Emergency stop boxes and a main switch are mounted on the end posts of a packing cell, and each needs a firm seat with threads. The post is mild steel tube with a 5 mm wall and a face 100 mm wide, which isn't to be drilled there; its corners are rounded to 7.5 mm, so 85 mm of the width is flat. The smallest box is 84 mm square. All of them have two holes for M5 screws on a diagonal, 30 mm to each side of the centre and 30 mm above and below it, and their screws stick out 5 mm behind the box. Someone may strike the button hard. Forty-eight are needed each year.

The screws reach 5 mm past the box, so the seat must be thicker than that to keep them off the post. A 6 mm plate of S235 gives M5 threads a full diameter of engagement and leaves 1 mm behind the screw tips.

It is 78 mm square, 3 mm smaller than the smallest box on every side, so it stays hidden. Its top edge is still a ledge 6 mm deep behind the box, where dust can gather. The 85 mm flat of the post's face leaves 3.5 mm beside it on each side, enough for a 3 mm fillet weld but no larger one.

A blow on the button presses the box flat against the plate, so the screws only have to hold it in place. The plate is laser-cut with 8 mm corners, and its two holes are tapped before it is welded on.

CAD program (OpenSCAD, mm):

```openscad
// Stop pad.

$fn = 96;

STOP_BOX = [84, 84, 70];
STOP_SCREWS = [[-30, -30], [30, 30]];
STOP_PAD_T = 6;

corners = [STOP_BOX[0] - 6, STOP_BOX[1] - 6];
thickness = STOP_PAD_T;
drilled = 5;
radius = 8;
eps = 0.01;

module outline() {
    offset(r = radius)
        square([corners[0] - 2 * radius, corners[1] - 2 * radius], center = true);
}

difference() {
    linear_extrude(height = thickness)
        outline();
    for (p = STOP_SCREWS)
        translate([p[0], p[1], -eps])
            cylinder(d = drilled, h = thickness + 2 * eps);
}
```
